Two upright posts form one side of a shelf frame, and this piece joins their tops. Datum: midway between the posts, at their end faces.

- The posts are 20 mm wide and 30 mm deep, centred 90 mm in front of and behind the datum.
- Each end face has two M5 threads, 18 mm deep, at 82 and 98 mm from the datum.
- Thin panels stand in grooves between the posts, across nearly their full 20 mm width. They must not slide out upward.
- Rails beside the posts end 25 mm above the datum; the frame should finish level with them.
- A push on the frame's top gives 75 N fore and aft. The posts are 911 mm long and held firmly at the foot.
- People touch this edge, so no screw may stand proud.
- Yearly quantity: 600.

The joint has to stay square. With both post ends held, 75 N on 911 mm posts gives 75 x 0.911 / 4 = 17 N m at each top corner. Against the edge of a 30 mm post, the farther screw then pulls with about 700 N, well within an M5.

A solid bar 210 mm long and 20 mm wide covers both posts and closes the panels' grooves. Its 25 mm height brings it level with the rails.

Four 5.5 mm holes have 9.5 mm counterbores, 10 mm deep. They leave 15 mm under the heads, so a 30 mm screw puts 15 mm of thread into the post, and the head ends 5 mm below the surface.

6061-T6 flat bar is sawn to length, drilled, counterbored and powder coated.

CAD program (CadQuery, mm):

```python
"""Top bar."""

import cadquery as cq

SIDES = (1, -1)
POST_T = 20
POST_W = 30
POST_Y = 90
TOP_BAR_H = 25
PORT_PITCH = 16
BAR_GRIP = 15
BAR_L = 2 * POST_Y + POST_W
BAR_COUNTERBORE = 9.5
CLEARANCE = {3: 3.4, 4: 4.5, 5: 5.5, 6: 6.6}


def pair(pitch, y=0):
    return [(-pitch / 2, y), (pitch / 2, y)]


POST_PORTS = [(x + s * POST_Y, 0) for s in SIDES for x, _ in pair(PORT_PITCH)]


def tie_bar(height):
    """A bar along x that the posts' ends bear on at z = 0."""
    return (
        cq.Workplane("XY")
        .box(BAR_L, POST_T, height, centered=(True, True, False))
        .faces(">Z")
        .workplane(origin=(0, 0, height))
        .pushPoints(POST_PORTS)
        .cboreHole(CLEARANCE[5], BAR_COUNTERBORE, height - BAR_GRIP)
    )


result = tie_bar(TOP_BAR_H)
```
